Each wheel of a small outdoor robot slides on two upright 16 mm rods. A rod is pushed up from below through a 6 mm steel plate until its shoulder stops it, and then its lower end is flush with the plate's underside. This part keeps it from dropping out.

- Datum: the rod's axis on the plate's underside. An M6 thread in the plate lies 22 mm away.
- Load: as the wheel drops back from a hard bump, bush drag pulls the rod down with about 70 N.
- The rod must come out for service from below, without taking anything else apart.
- It sits under the vehicle, in splash and grit, and should hang down less than 10 mm with its screw.
- Eight per robot, 160 a year.

A flat strip under the plate, held by the one M6 screw, is the least that does this. It is 40 long and 18 wide with round ends. The far end is centred on the rod and covers all of its 16 mm.

The load acts 22 mm from the screw, and the weakest section is across the Ø6.6 screw hole: (18 - 6.6) x 2.5² / 6 = 11.9 mm³. So 70 N x 22 / 11.9 = 129 MPa, against 235 for S235 at yield. At 2 mm it would be 203 MPa, which leaves little for harder knocks, so I take 2.5 mm.

For service the screw is loosened and the strip swung aside, which frees the rod.

It is laser-cut, with no bends, and zinc-plated against splash. Strip and button head together hang down about 6 mm.

CAD program (build123d, mm):

```python
"""Rod keeper. The origin is the screw's axis on the plate's underside; the rod's axis is at x = -22."""

from functools import cache
from build123d import *

UNDER = (Align.CENTER, Align.CENTER, Align.MAX)
CLEAR = {3: 3.4, 4: 4.5, 5: 5.5, 6: 6.6, 8: 9}
ROD_D = 16
STRIP_T = 2.5
KEEPER_REACH = 22


def bores(places, d, depth=12):
    """Plain holes from each place inward."""
    with Locations(*[p * Pos(Z=1) for p in places]):
        Cylinder(d / 2, depth + 1, align=UNDER, mode=Mode.SUBTRACT)


@cache
def make_rod_keeper():
    with BuildPart() as keeper:
        with BuildSketch():
            with Locations((-KEEPER_REACH / 2, 0)):
                SlotCenterToCenter(KEEPER_REACH, ROD_D + 2)
        extrude(amount=-STRIP_T)
        bores([Pos()], CLEAR[6])
    return keeper.part


result = make_rod_keeper()
```
